Design the cover that goes round a motor's magnets. They are brittle and glued to a hub, and no chip may reach the winding if one cracks.

The rotor is a 28 mm cylinder, 56.4 mm long from end face to end face. Its last 3 mm at each end are brass rings and the rest is four magnets. Measure from either end face. The cover must not project past the ends. It turns inside a fixed bore of 29.5 mm, and we want at least 0.4 mm of running clearance all round.

At 400 rad/s each magnet pulls outward with 64 N. The cover should hold that alone if the glue fails. It lies in the working magnetic gap. 800 a year.

Clearance leaves at most 28.7 mm outside, so the wall has to be thin and strong. Drawn stainless tube does it: 304 is practically non-magnetic and does not lead the field round between poles.

The tube is 28.575 mm outside with a 0.2 mm wall. The running gap is 0.46 mm, and 0.09 mm is left all round for glue. Four pulls of 64 N put 45 N of tension in the wall. Over 0.2 × 55.4 mm that is 4 MPa, so strength does not call for more thickness.

It is simply cut to 55.4 mm. That covers the magnets and grips 2.5 mm of each brass ring, while 0.5 mm at each end stays free so that the edge never projects.

The model, in FreeCAD:

```python
"""Rotor sleeve. z = 0 is its own end, 0.5 mm in from the rotor's end face."""

import FreeCAD as App
import Part
from FreeCAD import Vector

LAM_T = 0.35
LAM_COUNT = 144
STACK_L = LAM_T * LAM_COUNT
SLEEVE_OD, SLEEVE_T = 28.575, 0.2  # 1 1/8 inch tube
RING_T = 3
HUB_L = STACK_L + 2 * RING_T
SLEEVE_L = HUB_L - 1

od = SLEEVE_OD
bore_d = SLEEVE_OD - 2 * SLEEVE_T
t = SLEEVE_L

ring = Part.makeCylinder(od / 2, t)
bore = Part.makeCylinder(bore_d / 2, t + 2, Vector(0, 0, -1))

result = ring.cut(bore)
Part.show(result)
```
